Children should be able to cover the upper end of a drawing robot's marker, and take the cover off again without tools. The marker, 10 mm across, stands 31 mm above the floor of a round recess in its holder, 18.8 mm across and 0.6 mm deep. Two opposite slots in that floor, between radii 6.8 and 9.2 mm, span 70° each and are 3.6 mm deep; from each, a pocket under a 1.4 mm thick lip runs on 32° clockwise. The cover rides on a moving arm, must not rattle loose, and is needed 100,000 times a year.

A short turn suits small hands better than a thread, and the holder already offers two slots. The cover has two hooks, 3.4 mm deep, that drop in and turn clockwise under the lip.

The gap above each hook narrows from 1.75 to 1.15 mm over 4 mm, so it wedges on the 1.4 mm lip. That slope is 8.5°, or 0.15. Plastic on plastic has more friction than this, so the cover stays tight without a click or a spring.

The foot is 18.6 mm across and centres in the recess. The body tapers to 14.5 mm near its top, which lets it leave the mould and gives a good grip. At 44 mm high it clears the marker's end by about 11 mm. The wall is about 1.5 mm, with a gently domed top.

It is moulded in ABS, parted at the rim. Two small slides form the wedge-shaped gaps over the hooks.

CAD program (build123d, mm):

```python
"""Pen cap."""

from math import radians, tan
from build123d import *

DRAFT = 0.6
HOOK_R = (7.9, 9)
HOOK_DEPTH, HOOK_L, HOOK_GAP, LEG_W = 3.4, 4, (1.15, 1.75), 4.4  # a wedge of 8.5 degrees, which locks itself under the lip
PEN_CAP_H, PEN_CAP_D, PEN_CAP_WALL = 44, (18.6, 14.5), 1.5


def lean(height, draft=DRAFT):
    return abs(height) * tan(radians(draft))


def turned(points, place=Location(), mode=Mode.ADD):
    """A profile of (radius, height) corners, turned about the z axis of a place."""
    with BuildPart() as solid:
        with BuildSketch(Plane.YZ):
            Polygon(*points, align=None)
        revolve(axis=Axis.Z)
    add(solid.part.moved(place), mode=mode)


(foot, tip), (bore, outer), less = (d / 2 for d in PEN_CAP_D), HOOK_R, lean(HOOK_DEPTH)
with BuildPart() as cap:
    with BuildSketch(Plane.YZ) as half:
        with BuildLine():
            Polyline((tip, PEN_CAP_H - 1.5), (foot, 0), (bore, 0), (tip - PEN_CAP_WALL, PEN_CAP_H - 2.5), (0, PEN_CAP_H - 1.8), (0, PEN_CAP_H))
            TangentArc((0, PEN_CAP_H), (tip, PEN_CAP_H - 1.5), tangent=(1, 0))
        make_face()
        fillet(half.vertices().sort_by_distance((tip, PEN_CAP_H - 1.5))[0], 1.2)
    revolve(axis=Axis.Z)
    with BuildPart() as hook:  # a bayonet hook: the cap screws on by a short clockwise turn
        with BuildSketch(Plane.XZ):
            Polygon((-LEG_W, 0), (less - LEG_W, -HOOK_DEPTH), (HOOK_L, -HOOK_DEPTH), (HOOK_L, -HOOK_GAP[1]), (0, -HOOK_GAP[0]), (0, 0), align=None)
        extrude(amount=foot, dir=(0, 1, 0))
        turned([(bore, 0), (bore + less, -HOOK_DEPTH), (outer - less, -HOOK_DEPTH), (outer, 0)], mode=Mode.INTERSECT)
    add(hook.part.rotate(Axis.Z, 180))

result = cap.part
```
